The power switch of a desk robot is a plain slide switch without mounting ears, 11.6 × 4 mm and 5.4 mm deep, and it must be held behind a window in the head's rear cover against a finger's push of about 5 N. From the window's middle on the cover's inner face, the window is 11 × 7.4 mm, M2.5 screw holes lie 11.9 mm to either side, and a rib on the cover, 9 mm long, reaches 4.4 mm inward with its underside 2.3 mm up; the switch's face belongs 0.8 mm in, its 2 mm slider travels 2 mm sideways, and three tags leave its back over 5.6 mm. It works indoors, in a series of 100 a year.

With no ears on the switch, the holder has to enclose it. I make it a pocket that is open at the top: the switch slides in, and the cover's rib shuts it there once both are screwed together. No glue is needed, and a worn switch can be changed.

The pocket is 11.9 mm long and 5.6 mm deep, which leaves the switch 0.2 to 0.3 mm of play. A front wall of 0.8 mm keeps it from being pulled out through the window. It has a slot for the slider, 5.2 mm long, and stops short at the top to let the rib in.

The back is 1.2 mm thick and takes the finger's push. An opening 8.6 mm wide lets the tags through, with their wires already soldered.

Two ears, 2 mm thick, carry the screws. I print it solid in PLA on its closed side, pocket up.

The part in OpenSCAD (millimetres):

```openscad
// Switch holder. A pocket with two ears, which takes the switch from +y; z = 0 lies on the head cover

$fn = 96;

play = 0.3;
push_fit = 0.2;
wall = 1.6;
bracket_t = 2;
switch_size = [11.6, 4, 5.4];
switch_travel = 2;
switch_holes = 23.8;
switch_sunk = 0.8;
slider_w = 2;
holder_back = 1.2;
m25_hole = 2.9;
eps = 0.01;

length = switch_size[0];
width = switch_size[1];
depth = switch_size[2];
across = width + 2 * wall;

// A box centred on x, standing on z = 0 and running from y = 0 towards +y
module box_from_side(size) {
    translate([-size[0] / 2, 0, 0])
        cube(size);
}

module chamfered_rectangle(size, c) {
    hull() {
        square([size[0] - 2 * c, size[1]], center = true);
        square([size[0], size[1] - 2 * c], center = true);
    }
}

module bracket() {
    linear_extrude(bracket_t)
        difference() {
            chamfered_rectangle([switch_holes + across, across], wall);
            for (x = [-1, 1] * switch_holes / 2)
                translate([x, 0])
                    circle(d = m25_hole);
        }
}

module holder() {
    difference() {
        union() {
            bracket();
            translate([0, -across / 2, 0])
                box_from_side([length + 2 * wall, across, switch_sunk + depth + push_fit + holder_back]);
        }

        // the switch, and the way of its tags
        translate([0, -(width + play) / 2, switch_sunk]) {
            box_from_side([length + play, across, depth + push_fit]);
            box_from_side([length - 3, across, 2 * depth]);
        }

        // the slider's slot
        translate([0, -slider_w / 2 - play, -eps])
            box_from_side([slider_w + switch_travel + 4 * play, across, switch_sunk + 2 * eps]);

        // room for the cover's rib
        translate([0, width / 2, -eps])
            box_from_side([length + play, across, switch_sunk + 2 * eps]);
    }
}

holder();
```
